The inside cover plate of a deadbolt, which also carries its turn knob. Take positions from the 54 mm bore's axis and the door's inner face.

- Knob stem: 9 mm, 6 mm below the axis. Its shoulder sits 7.65 mm off the door. A 14 mm clip holds it, with its outer face 0.9 mm off the door.
- Two M5 countersunk screws, heads 11.2 mm, at ±11 mm and 6 mm below the axis. They pull the plate against the lock cylinder on the far side of the door.
- In the thinnest door the lock's case lies 11.3 mm inside the bore. Its tongue, which starts 17.3 mm from the axis toward the door's edge and reaches 4.8 mm above and below the axis, lies only 8.4 mm inside.
- The plate must find its own centre in the bore, and the screws' pull must reach the wood.
- Indoors, handled daily, satin nickel look.
- Quantity: 50,000 a year.

A smooth visible face with ribs and a bearing behind it is a natural zinc die casting, and pins in the die can form all the holes. It is plated satin nickel.

The disc is 66 mm across, so it covers the bore by 6 mm all round. Its face stands 7.5 mm off the door and is 3.5 mm thick, enough for the 2.9 mm deep countersinks. The stem runs in a 9.25 mm hole through a bush 6.5 mm long, held between shoulder and clip.

Two ribs pass beside the bush under the screws. They land on the wood and take the screws' pull there; their inner parts reach 9 mm into the bore and centre the plate, clear of the lock's case. The screws' sleeves reach as deep and pass the case's tongue sideways by 0.5 mm.

Sleeves of 9.6 mm guide the screws. They are centred at ±12.1 mm instead of ±11, in line with the ribs, which leaves more wall on the side away from the stem. The screw hole cuts right through the 3 mm rib, so the sleeve carries the rib's load past it; that wall, 3.1 mm thick and as deep as the rib, is enough for that.

Toward the stem the sleeves are cut off flat, 9 mm from its axis. Round sleeves would stand 7.13 mm from it, but the 14 mm clip springs open to about 14.3 mm in its groove and the stem can shift by 0.13 mm, so it needs 7.28 mm and would rub. The screw holes open toward the stem by 4 mm at most, too narrow for a 5 mm screw to slip out. The flats also leave 2.3 mm between sleeve and bush; round sleeves would leave a slot of 0.5 mm, where the die's steel would be too thin to last.

CAD program (FreeCAD, mm):

```python
"""Turn rose.

The origin lies on the bore's axis at the door's outer face. y runs toward the room, with the door's inner face at y = DOOR; z runs up.
"""

import FreeCAD as App
import Part
from FreeCAD import Vector
from math import radians, sqrt, tan

DOOR = 44.5
CROSS_BORE = 54
WALL, DRAFT = 2, 2  # die castings
PLAY = 0.25  # running fits as cast or punched
PLUG_Z = -6
BOLT_SCREWS = [(11, PLUG_Z), (-11, PLUG_Z)]
ROSE_D = 66
CROWN = 3.5
TURN_ROSE_Y = DOOR + 7.5
STEM_D = 9
TURN_SLEEVE_Y, SPIGOT_R, RIB_T, RIB_X = DOOR - 9, CROSS_BORE / 2 - 0.3, 3, 12.1  # sleeves and ribs reach into the cross bore
SLEEVE_FLAT = 9  # from the stem's axis; keeps the sleeves off the stem's clip


def cone(r0, y0, r1, y1, x=0, z=0):
    """Round body from radius r0 at y0 to r1 at y1, its axis along y through (x, z)."""
    return Part.makeCone(r0, r1, y1 - y0, Vector(x, y0, z), Vector(0, 1, 0))


def peg(d, y0, y1, x, z, draft=DRAFT):
    """Boss or cored hole from y0, widening by the draft to y1."""
    return cone(d / 2, y0, d / 2 + (y1 - y0) * tan(radians(draft)), y1, x, z)


def round_top(body, radius):
    """Fillet the edge at the body's high y end."""
    top = max(body.Edges, key=lambda e: e.CenterOfMass.y)
    return body.makeFillet(radius, [top])


def rose(face, bush_d, z):
    r, floor = ROSE_D / 2, face - CROWN
    outside = round_top(cone(r, DOOR, r - 1, face), 3)
    inside = round_top(cone(r - WALL, DOOR, r - WALL - 0.8, floor), 1)
    return outside.cut(inside).fuse(peg(bush_d, DOOR + 1, floor, 0, z))


def rib_section(y, r, t):
    """Upright strip of width t at RIB_X, its ends on the circle of radius r."""
    x0, x1 = RIB_X - t / 2, RIB_X + t / 2
    z0, zm, z1 = (sqrt(r**2 - x**2) for x in (x0, RIB_X, x1))
    a, b = Vector(x0, y, -z0), Vector(x1, y, -z1)
    c, d = Vector(x1, y, z1), Vector(x0, y, z0)
    return Part.Wire([
        Part.Arc(a, Vector(RIB_X, y, -zm), b).toShape(),
        Part.LineSegment(b, c).toShape(),
        Part.Arc(c, Vector(RIB_X, y, zm), d).toShape(),
        Part.LineSegment(d, a).toShape(),
    ])


def rib(y0, y1, r, draft=1):
    """Rib from y0, widening all round by the draft to y1."""
    grow = (y1 - y0) * tan(radians(draft))
    start = rib_section(y0, r, RIB_T)
    end = rib_section(y1, r + grow, RIB_T + 2 * grow)
    return Part.makeLoft([start, end], True, False)


def screw_hole(d, face, x, z):
    hole, sink = d / 2 + 0.2, 1.12 * d
    neck = face - sink + hole
    shank = cone(hole + 0.15, TURN_SLEEVE_Y - 1.5, hole, neck, x, z)
    return shank.fuse(cone(hole, neck, sink, face, x, z))


floor = TURN_ROSE_Y - CROWN
plate = rose(TURN_ROSE_Y, STEM_D + 4, PLUG_Z)
for y, r in ((TURN_SLEEVE_Y, SPIGOT_R - 0.2), (DOOR, ROSE_D / 2 - WALL + 0.3)):  # ribs centre it in the bore and carry the screws' pull to the door
    side = rib(y, floor + 0.5, r)
    plate = plate.fuse(side).fuse(side.mirror(Vector(0, 0, 0), Vector(1, 0, 0)))
# room for the clip between the sleeves, narrowing by a draft of 0.5 degrees
y0, y1 = TURN_SLEEVE_Y - 1, floor + 1
inner = SLEEVE_FLAT - (y1 - y0) * tan(radians(0.5))
corners = [(-SLEEVE_FLAT, y0), (SLEEVE_FLAT, y0), (inner, y1), (-inner, y1), (-SLEEVE_FLAT, y0)]
outline = Part.makePolygon([Vector(x, y, -ROSE_D / 2) for x, y in corners])
room = Part.Face(outline).extrude(Vector(0, 0, ROSE_D))
for x in (RIB_X, -RIB_X):
    plate = plate.fuse(peg(9.6, TURN_SLEEVE_Y, floor, x, PLUG_Z, 1).cut(room))
plate = plate.cut(peg(STEM_D + PLAY, DOOR, TURN_ROSE_Y, 0, PLUG_Z, 0.5))
for x, z in BOLT_SCREWS:
    plate = plate.cut(screw_hole(5, TURN_ROSE_Y, x, z))

result = plate.removeSplitter()
Part.show(result)
```
